A food cart's base plate needs a cover below that also holds small electrics; 1,500 a year. Heights are from the lane, x from the middle: the plate's underside is at 64 mm with screw holes at (184, ±24), (-55, ±113) and (-165, ±85); drive wheels sweep a 117 mm radius round x 104, ±30°, on a bogie 84 mm long without its guards, with the front guard's top at 36.5 mm; a 65 mm drum turns at x -104; a battery tray from x -67 to 11, y ±98, comes up from below and shifts 13 mm back; and screwdrivers must reach (±189, ±58) and (±68, ±112). It carries a range sensor of 7 x 20 x 22.5 mm looking out of each end at 51.5 mm, a 40 mm loudspeaker, a rocker switch for a 19.2 x 13 mm cut-out in at most 2.5 mm of wall, and an 8 mm charging socket.

One ABS moulding does the covering and holds the electrics, so no brackets are needed. It is a tray 400 x 246 mm, open at the top, with a floor at 39 mm. That leaves 2.5 mm over the guard that swings beneath it. The 2.3 mm wall suits the switch's snap wedges.

Most of the floor is cut away: a 118.5 mm radius for the wheels, a long opening for the battery tray, and 71 mm for the drum. In front of the drive bogie the floor stays, from 5 mm beyond its swing, and carries two bosses and a range sensor. Small holes let the screwdrivers through.

Six bosses rise to the plate and take thread-forming screws from above. Ribs form a pocket for each range sensor behind a 9 mm window. The loudspeaker sits on a ring over five slots in the floor.

All this draws upward with 1° on the walls. Only the ports in the two ends need slides. The plastic is dark in itself, so it needs no paint.

The model, in build123d:

```python
"""Skirt."""

import math
from functools import cache
from build123d import *

DRAFT = 1
TUB_SCREW_X = 68
END_PILLAR = (189, 58)
SIDE_PILLAR_Y = 112
SKIRT_X, SKIRT_Y, SKIRT_R, SKIRT_LOW = 200, 123, 70, 39
SKIRT_WALL, SKIRT_SCREWS = 2.3, ((184, 24), (-55, 113), (-165, 85))
PANEL_Z, SWITCH_Y, JACK_Y, EYE_D, RANGER = 51.5, -32, 32, 9, (7, 20, 22.5)  # switch, socket and range sensors in the skirt's ends
SPEAKER_AT, SPEAKER_LEDGE = (-122, 72), 1
CHASSIS_Z = 64
BATTERY_X = -28
BATTERY = (76, 164, 24.5)
TRAY_SCREW = (25, 92)
BOGIE_X = 104
SWIVEL_RANGE = 30
TURNTABLE_D = 63
WHEEL_OUT = 113
BOGIE_HALF = 42
SPEAKER_D = 40  # outside diameter
SPEAKER_RIM = 2.6  # width of the gasket on the rim
SWITCH_CUT_L = 19.2  # cut-out length
SWITCH_CUT_W = 13  # cut-out width
MIN = (Align.CENTER, Align.CENTER, Align.MIN)
BOTH, FAR = (1, -1), 400


def tan(angle):
    return math.tan(math.radians(angle))


def corners(x, y, at=(0, 0)):
    return [(at[0] + sx * x, at[1] + sy * y) for sy in (-1, 1) for sx in (-1, 1)]


DECK_SCREWS = corners(*END_PILLAR) + corners(TUB_SCREW_X, SIDE_PILLAR_Y)
SKIRT_BOSSES = [(x, s * y) for x, y in SKIRT_SCREWS for s in BOTH]


def only(builder):
    """The one solid of a finished piece."""
    solids = builder.part.solids()
    assert len(solids) == 1 and solids[0].is_valid, f"{len(solids)} solids"
    return Part() + solids[0]


def boss(diameter, root, tip, draft=0.6):
    """A drafted round boss along Z, of that diameter at its tip."""
    wide = diameter / 2 + abs(tip - root) * tan(draft)
    return Solid.make_cone(wide, diameter / 2, abs(tip - root), Plane((0, 0, root), z_dir=(0, 0, tip - root)))


def drafted(outline, root, tip, draft=DRAFT):
    """An outline, symmetric about X, that stands on z = root and narrows toward z = tip."""
    with BuildPart() as prism:
        extrude(outline, amount=abs(tip - root), taper=draft)
    return Location((0, 0, root), (180 * (tip < root), 0, 0)) * prism.part


def fin(length, thickness, root, tip, draft=0.6):
    """A drafted rib along X, standing along Z, of that thickness at its tip."""
    more = 2 * abs(tip - root) * tan(draft)
    with BuildSketch() as foot:
        Rectangle(length + more, thickness + more)
    return drafted(foot.sketch, root, tip, draft)


@cache
def skirt_body(wall):
    with BuildPart() as body:
        with BuildSketch(mode=Mode.PRIVATE) as rim:
            inset = wall - (CHASSIS_Z - SKIRT_LOW) * tan(DRAFT)
            RectangleRounded(2 * (SKIRT_X - inset), 2 * (SKIRT_Y - inset), SKIRT_R - inset)
        add(drafted(rim.sketch, CHASSIS_Z, SKIRT_LOW + wall))
        fillet(body.edges().group_by(Axis.Z)[0], 3 - wall)
    return body.part


def skirt_end(side, y):
    """The outer face of one end of the skirt."""
    return Plane((side * (SKIRT_X + (PANEL_Z - SKIRT_LOW) * tan(DRAFT)), y, PANEL_Z), x_dir=(0, side, 0), z_dir=(side, 0, -tan(DRAFT)))


SKIRT_PORTS = ((1, 0, EYE_D), (-1, 0, EYE_D), (-1, JACK_Y, 8.2))


def skirt_openings():
    """The floor is open round the drive bogie's swing, the battery tray and the idler's drum."""
    apex = (BOGIE_HALF + 5) / math.cos(math.radians(SWIVEL_RANGE))
    with BuildSketch() as openings:
        with Locations((BOGIE_X, 0)):
            Circle(WHEEL_OUT + 5.5)
        Polygon((BOGIE_X + apex, 0), (BOGIE_X + apex + FAR * tan(SWIVEL_RANGE), -FAR), (FAR * 2, 0), (BOGIE_X + apex + FAR * tan(SWIVEL_RANGE), FAR), align=None, mode=Mode.SUBTRACT)
        with Locations((BATTERY_X - BATTERY[0] / 2 - 4, 0)):
            RectangleRounded(BOGIE_X + 60, 2 * TRAY_SCREW[1] + 28, 5, align=(Align.MIN, Align.CENTER))
        with Locations((-BOGIE_X, 0)):
            Circle(TURNTABLE_D / 2 + 4)
        with Locations(*DECK_SCREWS):
            Circle(4.5)
        with Locations(*corners(TUB_SCREW_X, SIDE_PILLAR_Y - 7)):
            Rectangle(9, 14)
        with Locations(SPEAKER_AT):
            for y, length in ((-12, 20), (-6, 29), (0, 32), (6, 29), (12, 20)):
                with Locations((0, y)):
                    SlotOverall(length, 3)
    return openings.sketch


floor = SKIRT_LOW + SKIRT_WALL
back = SKIRT_X - SKIRT_WALL - RANGER[0] - 0.4
with BuildPart() as skirt:
    add(skirt_body(0))
    add(skirt_body(SKIRT_WALL), mode=Mode.SUBTRACT)
    with Locations(*SKIRT_BOSSES):  # bosses, pockets for the range sensors and the speaker's seat
        add(boss(6, floor, CHASSIS_Z))
        add(boss(1.95, CHASSIS_Z, floor + 1), mode=Mode.SUBTRACT)
    with Locations(*corners(back + 3.8, RANGER[1] / 2 + 0.85)):
        add(fin(10, 1.2, floor - 1, PANEL_Z + 4))
    with Locations(*[Location(p, (0, 0, 90)) for p in corners(back - 0.6, RANGER[1] / 2 - 1.2)]):
        add(fin(4, 1.1, floor - 1, PANEL_Z + 3))
    with Locations((*SPEAKER_AT, floor)):
        Cylinder(SPEAKER_D / 2 + 1.6, 2.8, align=MIN)
        Cylinder(SPEAKER_D / 2 - SPEAKER_RIM + 0.6, 2.8, align=MIN, mode=Mode.SUBTRACT)
    with Locations((*SPEAKER_AT, floor + SPEAKER_LEDGE)):
        Cylinder(SPEAKER_D / 2 + 0.2, 2.8, align=MIN, mode=Mode.SUBTRACT)
    extrude(Pos(Z=SKIRT_LOW) * skirt_openings(), amount=SKIRT_WALL, dir=(0, 0, 1), mode=Mode.SUBTRACT)
    for side, y, d in SKIRT_PORTS:
        with Locations(skirt_end(side, y)):
            Cylinder(d / 2, 2 * SKIRT_WALL + 1, mode=Mode.SUBTRACT)
    with Locations(skirt_end(-1, SWITCH_Y)):
        Box(SWITCH_CUT_L + 0.2, SWITCH_CUT_W, 2 * SKIRT_WALL + 1, mode=Mode.SUBTRACT)

result = only(skirt)
```
